This is the body and air cylinder of a vacuum and magnet gripper. Heights rise from the suction-lip plane.

- Top, at 37: one central M8 screw, which enters 10 mm.
- Sides: two opposed M5 fittings, which seal in the countersink or by sealant. One feeds the room above the piston, throttled; the other feeds the space above the lid.
- Inside: a 19.9 mm piston with a 17 × 1.5 O-ring in a 17.5 mm groove. Its 12 mm cushion stops at 24; the ring comes down to 10.4.
- Bottom: a lid with its flange seat at 3, a 27.96 mm spigot to 3.7, a 25.5 × 1 O-ring in a 25.6 mm groove from 4.4 to 5.7, M27 × 0.75 to 8.3, and a rim to 8.8.
- Outside: a rubber collar of 28.6 mm bore, with a 27.2 mm bead from 10 to 11. A clamp ring around it, from 5 to 13.5, has a 32 mm groove from 10.9 to 12.4, then a 27.4 mm bore.

It sees 6 bar and oil. Keep it light. 1,000 a year.

Apart from the side ports, everything that mates is round about one axis, so I turn it from 6061 bar and anodise it. The 20 mm bore squeezes the piston's O-ring by about 16 %, and a 27.2 mm mouth squeezes the lid's by 20 %. Both have 20° lead-in cones.

The roof at 24 leaves 1 mm under the M8 core hole, which is milled flat at the bottom: a drill's 2 mm point would break through. When 6 bar lifts the piston, its cushion presses on the roof with 0.6 × (20 / 12)² = 1.67 MPa, so the thin spot sees 0.75 × 1.67 × 3.4² = 14 MPa; 6061-T6 yields at some 240.

The waist is 27 mm, which leaves a 3.5 mm wall. A 1.8 mm duct runs down its middle with 0.85 mm of metal each side, from one port to a gallery that is also the thread relief. The other port meets a 1 mm throttle and a 2 mm duct that opens in the roof at radius 7.2, clear of the cushion. Both ducts are drilled from the open foot.

The head widens to 36 mm to give the ports depth. A 32 mm flange, 1.3 mm thick, locates the clamp, and a groove below it takes the bead.

The part in build123d (millimetres):

```python
"""Housing. Head, waist and air cylinder in one; port B looks along +X and port T along -X."""

import math
from build123d import *

edge = 0.2
lead_in = 0.3
seal_slope = 20  # of the cones that lead the O-rings in
lip_flex = 1
facing_t = 1.2
stroke = 10
lid_z = lip_flex + facing_t
buffer_t = 1
buffer_seat_t = 0.8
buffer_z = lid_z + buffer_seat_t
bore_d = 20
piston_h = 9.6
cushion_proud = 0.4
piston_z = buffer_z + buffer_t + stroke
roof_z = piston_z + piston_h + cushion_proud
lid_thread_d = 27
lid_thread_l = 2.6
lid_flange_t = 0.8
pilot_d = 28
pilot_l = 0.7
lid_groove_w = 1.3
lid_groove_at = 1.4
gallery_h, relief_w = 0.8, 1.1
foot_z = lid_z + lid_flange_t
pilot_z = foot_z + pilot_l
lid_groove_z = foot_z + lid_groove_at
lid_thread_z = lid_groove_z + lid_groove_w
lid_top_z = lid_thread_z + lid_thread_l
gallery_z = lid_top_z + gallery_h
relief_z = gallery_z - relief_w
height = 37
head_d, head_z, head_chamfer = 36, 25, 0.5
top_d, bevel, head_round = 25.5, 30, 0.8
waist_d = 27
flange_d, flange_z, flange_t = 32, 11, 1.3
foot_d = 29
bead_groove_d, bead_groove_w = 27.6, 1.1
mouth_d, bore_mouth_d = 27.2, 20.9
mount_d = 8
mount_sink_d = 9.2
mount_depth, mount_core_d, mount_core_depth = 10, 6.8, 12
port_d = 5
port_core_d = 4.2
port_sink_d = 6
port_z = 29
port_depth, port_core_depth = 5, 7.8
duct_b_d, duct_b_r, duct_b_z = 1.8, 11.75, 27.2  # in the middle of the waist's wall
duct_t_d, duct_t_r, duct_t_z = 2, 7.2, 29.5
throttle_d = 1  # from the bottom of port T into its duct; brakes the piston both ways
drill_point = 118
ducts = [(duct_b_d, duct_b_r, gallery_z, duct_b_z), (duct_t_d, -duct_t_r, roof_z, duct_t_z)]
port_end_r = head_d / 2 - port_core_depth
shoulder_z = height - (head_d - top_d) / 2 * math.tan(math.radians(bevel))
seal_run = 1 / math.tan(math.radians(seal_slope))
head_outline = [
    (top_d / 2, height, head_round),
    (head_d / 2, shoulder_z, head_round),
    (head_d / 2, head_z + head_chamfer),
    (head_d / 2 - head_chamfer, head_z),
]
waist_outline = [
    (waist_d / 2, head_z),
    (waist_d / 2, flange_z + flange_t),
    (flange_d / 2 - lead_in, flange_z + flange_t),
    (flange_d / 2, flange_z + flange_t - lead_in),
]
foot_outline = [
    (flange_d / 2, flange_z + lead_in),
    (flange_d / 2 - lead_in, flange_z),
    (foot_d / 2, flange_z),
    (foot_d / 2, foot_z),
]
mouth_outline = [
    (pilot_d / 2 + edge, foot_z),
    (pilot_d / 2, foot_z + edge),
    (pilot_d / 2, pilot_z),
    (mouth_d / 2, pilot_z + (pilot_d - mouth_d) / 2 * seal_run),
    (mouth_d / 2, lid_thread_z),
]
bore_outline = [
    (bore_mouth_d / 2, gallery_z),
    (bore_d / 2, gallery_z + (bore_mouth_d - bore_d) / 2 * seal_run),
    (bore_d / 2, roof_z),
]
LOW = (Align.CENTER, Align.CENTER, Align.MIN)


def half_section(corners):
    """A closed outline in the XZ plane, rounded where a corner has a fillet."""
    with BuildSketch(Plane.XZ) as section:
        with BuildLine():
            Polyline(*[corner[:2] for corner in corners], close=True)
        make_face()
        for r, z, *radius in corners:
            if radius:
                fillet(section.vertices().sort_by_distance((r, z, 0))[0], radius[0])
    return section.sketch


def band(inner_d, outer_d, z, width):
    """The section of a groove."""
    return half_section([(inner_d / 2, z), (outer_d / 2, z), (outer_d / 2, z + width), (inner_d / 2, z + width)])


def point_length(d):
    return d / 2 / math.tan(math.radians(drill_point / 2))


def drilling(plane, d, depth):
    """A drilled hole with its point, running along the plane's normal."""
    with BuildPart() as hole:
        Cylinder(d / 2, depth, align=LOW)
        with Locations((0, 0, depth)):
            Cone(d / 2, 0, point_length(d), align=LOW)
    return plane * hole.part


lid_seat = [(lid_thread_d / 2, lid_thread_z), (lid_thread_d / 2, gallery_z)]
with BuildPart() as housing:
    revolve(half_section([(0, height), *head_outline, *waist_outline, *foot_outline, *mouth_outline, *lid_seat, *bore_outline, (0, roof_z)]), Axis.Z)
    # Groove for the pad's bead, and the thread relief that is the air gallery
    revolve(band(bead_groove_d, flange_d, flange_z - bead_groove_w, bead_groove_w), Axis.Z, mode=Mode.SUBTRACT)
    revolve(band(bore_d, mouth_d, relief_z, relief_w), Axis.Z, mode=Mode.SUBTRACT)
    # Blind mounting thread
    with Locations((0, 0, height)):
        CounterSinkHole(mount_d / 2, mount_sink_d / 2, mount_depth, 90)
        Hole(mount_core_d / 2, mount_core_depth)
    # Air ports
    for side in (1, -1):
        mouth = (side * head_d / 2, 0, port_z)
        with Locations(Plane(mouth, z_dir=(side, 0, 0))):
            CounterSinkHole(port_d / 2, port_sink_d / 2, port_depth, 90)
        add(drilling(Plane(mouth, z_dir=(-side, 0, 0)), port_core_d, port_core_depth), mode=Mode.SUBTRACT)
    # B runs down the wall to the gallery; T passes its throttle and opens in the roof
    for duct_d, x, start_z, end_z in ducts:
        add(drilling(Plane((x, 0, start_z)), duct_d, end_z - start_z), mode=Mode.SUBTRACT)
    add(drilling(Plane((-port_end_r, 0, port_z), z_dir=(1, 0, 0)), throttle_d, port_end_r - duct_t_r), mode=Mode.SUBTRACT)

result = housing.part
```
